A mower's lift actuator pushes fore and aft with up to 2,500 N on a 30 × 30 × 2 mm steel tube post, 165 mm above the 40 mm high frame rail it stands on and 45 mm inboard of the post's centre line, and the post's foot needs reinforcement on 600 places a year. The outer faces of post and rail are flush and free to use, except where a body panel lies on them: taking the post's centre line and the rail's top as datum, the panel's curved front edge is 19 mm behind the centre line at 27 mm height, 17 mm behind at 77 mm, and reaches the centre line at about 150 mm. The joint is outdoors and sees the load in both directions.

If the roof gave the post no help, its foot would see 2,500 × 165 / 1,865 = 221 MPa in bending, close to the yield of mild steel and right at a weld. A flat plate across the flush outer faces shares that moment.

I laser-cut it from 4 mm S235, 57 mm wide and 109 mm high. It overlaps the rail by 32 mm and climbs 77 mm up the post. The bare tube's worst section is then at the plate's top, where the lever is 88 mm and the bending stress 118 MPa. The actuator's 45 mm offset also twists the tube, with 2,500 × 45 / (2 × 28² × 2) = 36 MPa of shear. Together that makes √(118² + 3 × 36²) = 133 MPa, still well below yield. The plate reaches 30 mm ahead of the post, and its upper front corner is rounded to 30 mm. At the rear it stops 12 mm behind the post's centre line. That leaves 3 mm for a weld, which lies on the tube's rounded corner, and 5 mm to the panel's edge.

The part in CadQuery (millimetres):

```python
"""Post gusset, upright in the xz plane: x points to the rear, z up.

The origin is its lower front corner at mid-thickness, 45 mm ahead of the post's centre line and 32 mm below the rail's top.
"""

import cadquery as cq

BASE_Z = 325
PLATE = 4
POST_GUSSET_X, POST_GUSSET_Z, POST_GUSSET_R = (140, 197), (BASE_Z + 8, 442), 30

wide, high = (b - a for a, b in (POST_GUSSET_X, POST_GUSSET_Z))

result = (
    cq.Workplane("XZ")
    .rect(wide, high, centered=False)
    .extrude(PLATE / 2, both=True)
    .edges("|Y and (>X or <Z)")
    .fillet(3)
    .edges("|Y and <X and >Z")
    .fillet(POST_GUSSET_R)
)
```
